Design the bracket that carries the wire spool on the turret of a welding robot. Spool, hub and guard weigh 20 kg together, and their centre lies 76 mm out from the turret's face.

Take the centre of the turret's four M8 threads as datum, x to the rear and z up. The threads are at x ±17.5, z ±26.5.

- Spool axis: x 152.5, z 126.5. The hub has four M6 threads on a 54 mm circle, at 45°, and is screwed on from the turret side.
- Guard: a flat disc of 173 mm radius about that axis, clamped between bracket and hub.
- Wire guide: a 30 mm wide strip on the turret side, held by two M5 screws at (221, 254.5) and (198, 242.3).

The turret accelerates at up to 10 rad/s². The shop is dusty, with spatter. 400 a year.

All the interfaces lie on two parallel faces, so one flat plate does the job. It is laser-cut from 8 mm S235, with no bends or welds.

The outline runs from the turret's threads up to the spool axis and on to the wire guide. Between turret and hub it is at least 110 mm wide. The 20 kg hang 72 mm in front of the plate's middle, which gives 196 N × 72 mm = 14.1 N m. On a section modulus of 110 × 8² / 6 = 1,170 mm³ that is about 12 MPa, so starts and stops of the turret leave a wide margin.

The guard disc lies flat on the plate and reaches over one of the turret screws. All four M8 holes are therefore countersunk, 18 mm across. The hub's screws pass through 6.6 mm holes. The guide's two M5 threads are cut in the plate itself, which saves loose nuts. The one inner corner has a 40 mm radius.

The model, in build123d:

```python
"""Spool bracket. It lies with its turret side on z = 0 and its hub side on z = 8; x points to the rear and y up.
The centre of the turret's four threads, the brief's datum, is at x 4.5, y 277.5."""

import math
from collections import namedtuple
from build123d import *

ORIGIN = (0, 0)
STOCK = 3
LEAD = 0.5
JIG_POINT = 118  # of the drills in a jig, whose reamers go as deep as they do
PITCH = {2.5: 0.45, 3: 0.5, 4: 0.7, 5: 0.8, 6: 1, 8: 1.25, 10: 1.5, 12: 1.75, 16: 1.5, 20: 1.5, 30: 1.5, 32: 1.5}  # from M16 up they are gland threads
CLEAR = {2.5: 2.9, 3: 3.4, 4: 4.5, 5: 5.5, 6: 6.6, 8: 9, 10: 11, 12: 13.5}


def polar(r, angle, at=ORIGIN):
    return at[0] + r * math.cos(math.radians(angle)), at[1] + r * math.sin(math.radians(angle))


def ring(pcd, count, start=0, at=ORIGIN):
    return [polar(pcd / 2, start + 360 * k / count, at) for k in range(count)]


def grid(wide, high, at=ORIGIN):
    return [(at[0] + u * wide / 2, at[1] + v * high / 2) for u, v in ((1, 1), (-1, 1), (-1, -1), (1, -1))]


Flat = namedtuple("Flat", "name side level window stock corner", defaults=(STOCK + 2, 0))
Patch = namedtuple("Patch", "name side level corners stock corner")  # a flat with slanted edges
Seat = namedtuple("Seat", "name side level at d depth rough over fit", defaults=(0, 0, False))
Holes = namedtuple("Holes", "name side level points d depth kind through bore sink over point frame", defaults=("plain", False, None, 0, 0, 140, Location()))


def plain(name, side, level, points, screw, depth, **more):
    return Holes(name, side, level, points, CLEAR[screw], depth, "plain", True, **more)


def tapped(name, side, level, points, thread, depth, through=False, **more):
    return Holes(name, side, level, points, thread, depth, "tap", through, **more)


SPOOL_SCREWS = grid(35, 53, (4.5, 277.5))
SPOOL_AT = (157, 404)
SPOOL_PLATE = 8
HUB_SCREWS = ring(54, 4, 45, SPOOL_AT)
STRIP_KNEE = (327, 586)
STRIP_ANGLE = 28
STRIP_HOLES = (115, 141)  # along the wire guide, from STRIP_KNEE, where its strip is folded
STRIP_SCREWS = [polar(-r, STRIP_ANGLE, STRIP_KNEE) for r in STRIP_HOLES]
SKETCH_ON = {"X": Plane.YZ, "Y": Plane.XZ, "Z": Plane.XY}
CUT = Mode.SUBTRACT


def spot(axis, level, at=ORIGIN):
    return Vector({"X": (level, *at), "Y": (at[0], level, at[1]), "Z": (*at, level)}[axis[-1]])


def way(side):
    return spot(side, -1 if side[0] == "-" else 1)


def facing(side, level, at=ORIGIN, x=None):
    """The place on a face whose z points out of that side."""
    return Plane(spot(side, level, at), way(x or ("+Y" if side[-1] == "X" else "+X")), way(side)).location


def outline(*corners):
    """A polygon; a corner's third number is its radius."""
    with BuildSketch() as sketch:
        Polygon(*[c[:2] for c in corners], align=None)
        for x, y, *radius in corners:
            if radius and radius[0]:
                fillet(sketch.vertices().sort_by_distance((x, y, 0))[0], radius[0])
    return sketch.face()


def window(u0, v0, u1, v1, radius=0):
    return outline((u0, v0, radius), (u1, v0, radius), (u1, v1, radius), (u0, v1, radius))


def circle(d, at=ORIGIN):
    with BuildSketch() as sketch, Locations(at):
        Circle(d / 2)
    return sketch.face()


def laid(axis, level, face):
    return Pos(spot(axis, level)) * (SKETCH_ON[axis] * face)


def pad(axis, face, start, end, draft=0, mode=Mode.ADD):
    """Extrudes an outline along an axis; with draft it narrows toward the end."""
    direction, face = spot(axis, math.copysign(1, end - start)), laid(axis, start, face)
    return extrude(face if face.normal_at().dot(direction) > 0 else -face, abs(end - start), taper=draft, mode=mode)


def turned(axis, profile, at=ORIGIN, mode=Mode.ADD):
    """Revolves a section of (radius, level) corners about an axis."""
    place = facing("+" + axis, 0, at)
    revolve(place * (Plane.XZ * outline(*profile)), Axis(place), mode=mode)


def drill_size(holes):
    return {"plain": holes.d, "tap": round(round((holes.d - PITCH.get(holes.d, 0)) * 10 + 0.01) / 10, 2), "ream": holes.d - 0.2}[holes.kind]


def drill_depth(holes):
    """How far the drill's full diameter goes."""
    if holes.kind == "tap":
        return holes.depth + 2.5 * PITCH[holes.d]
    return holes.depth + (0.5 if holes.through else 1 if holes.kind == "ream" else 0)


def cutter(work):
    """The room that one seat or hole takes, below z = 0."""
    if isinstance(work, Seat):
        r, lead = work.d / 2, LEAD * work.fit
        corners = [(0, work.over), (r + lead, work.over), (r + lead, 0), (r, -lead), (r, -work.depth), (0, -work.depth)]
    else:
        r, core, deep = work.d / 2, drill_size(work) / 2, drill_depth(work)
        full = work.depth + 2 * PITCH[work.d] * work.through if work.kind == "tap" else deep if work.through or work.point == JIG_POINT else work.depth
        mouth = [(work.bore[0] / 2, work.over), (work.bore[0] / 2, -work.bore[1]), (r, -work.bore[1])] if work.bore else [(work.sink / 2, 0), (r, r - work.sink / 2)] if work.sink else [(r, work.over)]
        corners = [(0, work.over), *mouth, (r, -full), (core, -full), (core, -deep), (0, -deep - core / math.tan(math.radians(work.point / 2)))]
    with BuildPart() as room:
        turned("Z", list(dict.fromkeys(corners)))
    return room.part


def removed(work):
    """What one feature takes away, in place."""
    if isinstance(work, (Flat, Patch)):
        face = window(*work.window, work.corner) if isinstance(work, Flat) else outline(*((*at, work.corner) for at in work.corners))
        return [pad(work.side[1], face, work.level, work.level + work.stock * (1 if work.side[0] == "+" else -1), mode=Mode.PRIVATE)]
    tool = cutter(work)
    if isinstance(work, Seat):
        return [facing(work.side, work.level, work.at) * tool]
    return [work.frame * facing(work.side, work.level, at) * tool for at in work.points]


def machine(features):
    """Faces first, then bores, then holes."""
    for kind in (Flat, Patch, Seat, Holes):
        if rooms := [room for work in features if isinstance(work, kind) for room in removed(work)]:
            add(rooms, mode=CUT)


def plate(face, thick, openings=(), work=()):
    with BuildPart() as piece:
        pad("Z", face, 0, thick)
        for opening in openings:
            pad("Z", opening, 0, thick, mode=CUT)
        machine(work)
    return piece.part


def round_holes(d, points):
    return [circle(d, at) for at in points]


SPOOL_BRACKET_WORK = [plain("turret screws", "+Z", SPOOL_PLATE, SPOOL_SCREWS, 8, SPOOL_PLATE, sink=18), tapped("strip screws", "+Z", SPOOL_PLATE, STRIP_SCREWS, 5, SPOOL_PLATE, True)]

x, z = SPOOL_AT
face = outline((-26, 239, 8), (110, 239, 30), (x + 66, z + 6, 40), (x + 96, z + 124, 10), (x + 52, z + 152, 10), (x + 4, z + 66, 40), (-26, 316, 8))

result = plate(face, SPOOL_PLATE, round_holes(CLEAR[6], HUB_SCREWS), SPOOL_BRACKET_WORK)
```
